A tread is needed for the drive wheels of an indoor towing robot. The wheel must roll at 150 mm diameter. Its iron core is 134 mm across and 40 mm wide, with two grooves 4 mm wide and 1.5 mm deep, 10 mm either side of its middle plane. From that plane a guard stands 23 mm inboard and the body's wall 33 mm outboard. Each wheel bears about 260 N, transmits up to 17 N m, runs at 47 m/min and often turns on the spot on smooth concrete. 800 a year.

Turning on the spot scrubs the tread, so I want a tough elastomer with good grip and little marking: TPU. It is injected round the primed core, which stands in the mould, so there is no separate fitting or pressing.

Diameter and core leave a tread 8 mm thick. I make it as wide as the core, 40 mm, which keeps 3 mm from the guard. The material also fills the two grooves, so the tyre cannot walk off sideways if the bond lets go. The bond itself is hardly worked: 17 N m at 67 mm radius is 254 N over some 16,800 mm², or 0.015 MPa. Both outer edges are rounded at 3 mm, because a sharp corner would tear first when the wheel scrubs.

CAD program (build123d, mm):

```python
"""Tyre."""

from build123d import *

WHEEL_D = 150
WHEEL_W = 40
TREAD = 8
RIM_GROOVES, RIM_GROOVE_W, RIM_GROOVE_DEEP = (-10, 10), 4, 1.5  # key the tyre to its core

with BuildPart() as tyre:
    Cylinder(WHEEL_D / 2, WHEEL_W)
    fillet(tyre.edges().filter_by(GeomType.CIRCLE), 3)
    Hole(WHEEL_D / 2 - TREAD)
    with Locations(*[(0, 0, z) for z in RIM_GROOVES]):
        Cylinder(WHEEL_D / 2 - TREAD, RIM_GROOVE_W)
    Hole(WHEEL_D / 2 - TREAD - RIM_GROOVE_DEEP)

result = tyre.part
```
